A vise spindle turns in a small thrust bearing, and this ring closes it and takes out the end play. Measure from the mouth of the housing.

The housing is threaded M33 x 0.75 for 7.5 mm inward, and its mouth is 36 mm across. With no end play left, the thrust ring (31.5 mm outside, 25.2 mm inside) presents its face 6 mm inside the mouth. Some further take-up is needed for wear. The spindle's journal is 25 mm in diameter and runs to 3 mm outside the mouth. A 25 x 1.5 O-ring must keep coolant out, centred 0.5 mm outside the mouth.

When the vise shuts, a tower comes to 6 mm from the mouth. The fitter adjusts the part in place with a pin spanner. A brass-tipped M3 screw in the housing, 4.5 mm inside the mouth, then bears on its thread and locks it. Thrust is 3 kN in cutting and may reach 20 kN if someone clamps against one jaw. Quantity: 400 a year.

End play depends on the thrust face being square to the thread, so face, bore, seal groove and thread are turned in one chucking. The material is 42CrMo4, nickel-plated for the coolant.

The M33 x 0.75 thread has about six full turns, and a relief 1.3 mm wide lets the tool run out under the flange. The flange is 35 mm in diameter and 4 mm thick. It stands 0.3 mm off the housing when play is nil, and that gap is the wear allowance. Its outer face is then 4.3 mm from the mouth, 1.7 mm clear of the tower.

The bore is 25.2 mm, 0.1 mm a side over the journal. A groove 2 mm wide and 27.4 mm in diameter squeezes the O-ring cord from 1.5 to 1.2 mm. Six 2 mm holes on a 30 mm circle take the spanner, so some pair can be reached at most angles.

CAD program (CadQuery, mm):

```python
"""Bearing collar. x = 0 lies 7 mm inside the housing's mouth, and +X points out of it.

The boss is the spindle's own flange, which bears on the thrust ring.
"""

import cadquery as cq

MOUTH = 0.5
BOSS_W = 3
BOSS_X = 2
HUB_END = 7
COLLAR_D, COLLAR_T, COLLAR_EDGE, COLLAR_BORE = 35, 4, 0.4, 25.2
SPANNER_CIRCLE, SPANNER_HOLES, SPANNER_D, SPANNER_DEPTH = 30, 6, 2, 2.5
COLLAR_THREAD = 33
COLLAR_RELIEF_D = 31.8
COLLAR_RELIEF_W = 1.3
GLAND_D = 27.4
GLAND_W = 2
GLAND_X = 7.5
RING_T = 1.5  # plain thrust rings (rolling ones find no room), greased for life
TAKE_UP = 0.3  # under its flange: the collar is screwed in until the boss has no end play
COLLAR_IN = BOSS_W / 2 + RING_T - BOSS_X
COLLAR_OUT = HUB_END + TAKE_UP + COLLAR_T

seat, thread, rim, relief = COLLAR_OUT - COLLAR_T, COLLAR_THREAD / 2, COLLAR_D / 2, COLLAR_RELIEF_D / 2
gland = cq.Workplane("YZ", origin=(GLAND_X - GLAND_W / 2, 0, 0)).circle(GLAND_D / 2).extrude(GLAND_W)
collar = (
    cq.Workplane("XY")
    .polyline([
        (COLLAR_IN, COLLAR_BORE / 2), (COLLAR_OUT, COLLAR_BORE / 2), (COLLAR_OUT, rim - COLLAR_EDGE),
        (COLLAR_OUT - COLLAR_EDGE, rim), (seat, rim), (seat, relief), (seat - COLLAR_RELIEF_W, relief),
        (seat - COLLAR_RELIEF_W, thread), (COLLAR_IN + MOUTH, thread), (COLLAR_IN, thread - MOUTH),
    ])
    .close()
    .revolve(360, (0, 0, 0), (1, 0, 0))
    .cut(gland)
    .copyWorkplane(cq.Workplane("YZ", origin=(COLLAR_OUT, 0, 0)))
    .polarArray(SPANNER_CIRCLE / 2, 0, 360, SPANNER_HOLES)
    .hole(SPANNER_D, SPANNER_DEPTH)
)

result = collar
```
